Design the inboard cover of a motorised wheel hub. It turns with the wheel round a fixed 17 mm axle. All positions are in mm from the tyre's middle plane, inboard negative.

- Hub shell: face at −16, bore 126, six M4 threads on a 135 circle, 10 deep. The tyre's inboard side needs a lip of 148 diameter.
- Ball bearing 17 × 30 × 7, from −27 to −20.
- Shaft seal 17 × 28 × 5, inboard of the bearing.
- Encoder ring 48 × 60 × 2, bonded to the inner face; its read head ends at −13.
- Brake: fixed body from −36 to −22 with a 41 bore, closed by a plate at −34.8. Its 2 mm disc, from −26 to −24, must be driven at 5 N m and stay free to slide axially.
- Radial load 230 N, 96 rpm, wet floors.
- 400 a year.

Everything this cover carries is concentric with the axle, so it is turned from 6061-T6 bar. Only the drive for the brake disc needs milling.

A 4 mm flange, 148 mm across, holds the tyre's edge and takes six 4.5 mm holes. A spigot of 125.9 mm, 3 mm long, centres it in the shell. The flat inner face at −16 puts the encoder ring's surface at −14, 1 mm from its read head.

A 40 mm boss reaches to −34, 0.8 mm short of the brake's plate. It holds the seal outside and the bearing inside, with a 2 mm shoulder between them. The bearing seat is 29.98 mm for a light grip.

Two flats, 37 mm apart, drive the disc and let it slide. At 5 N m each flat bears about 490 N on 7.6 × 2 mm, or 32 MPa on average. Under the flats 3.5 mm of wall remains round the bearing.

The model, in CadQuery:

```python
"""Hub cover."""

import cadquery as cq

HUB_LIP_R = 74
HUB_BORE_R = 63
HUB_HALF = 16
HUB_WALL = 4
HUB_BOLT_R = 67.5
INNER_BEARING, INNER_BEARING_Z = (17, 30, 7), -27  # 6903
SEAL, SEAL_Z = (17, 28, 5), -34
HUB_BOSS_R = 20
HUB_FLATS = 37
HUB_FLATS_END = -21
BEARING_GRIP = 0.01
CLEAR = {3: 3.4, 4: 4.5, 5: 5.5, 6: 6.6}


def hub_cover_profiles():
    """The bore from the seal's end to the spigot, and the outside back from there."""
    seat, seal, spigot, face = INNER_BEARING[1] / 2 - BEARING_GRIP, SEAL[1] / 2, HUB_BORE_R - 0.05, -HUB_HALF - HUB_WALL
    inside = [(seal + 0.5, SEAL_Z), (seal, SEAL_Z + 0.5), (seal, SEAL_Z + SEAL[2]), (13, SEAL_Z + SEAL[2]), (13, INNER_BEARING_Z), (seat, INNER_BEARING_Z),
              (seat, -HUB_HALF - 0.5), (seat + 0.5, -HUB_HALF), (HUB_BORE_R - 4, -HUB_HALF), (HUB_BORE_R - 4, 3 - HUB_HALF)]
    outside = [(spigot - 0.5, 3 - HUB_HALF), (spigot, 2.5 - HUB_HALF), (spigot, -HUB_HALF), (HUB_LIP_R, -HUB_HALF), (HUB_LIP_R, face + 0.5), (HUB_LIP_R - 0.5, face),
               (HUB_BOSS_R, face), (HUB_BOSS_R, SEAL_Z + 0.5), (HUB_BOSS_R - 0.5, SEAL_Z)]
    return inside, outside


inside, outside = hub_cover_profiles()
result = (
    cq.Workplane("XZ")
    .polyline([*inside, *outside])
    .close()
    .revolve(360, (0, 0, 0), (0, 1, 0))
    .copyWorkplane(cq.Workplane("XY", origin=(0, 0, -HUB_HALF)))
    .polarArray(HUB_BOLT_R, -90, 360, 6)
    .hole(CLEAR[4])
    # two flats drive the brake's disc
    .copyWorkplane(cq.Workplane("XY", origin=(0, 0, SEAL_Z)))
    .pushPoints([(HUB_FLATS / 2 + 5, 0), (-HUB_FLATS / 2 - 5, 0)])
    .rect(10, 2 * HUB_BOSS_R)
    .cutBlind(HUB_FLATS_END - SEAL_Z)
)
```
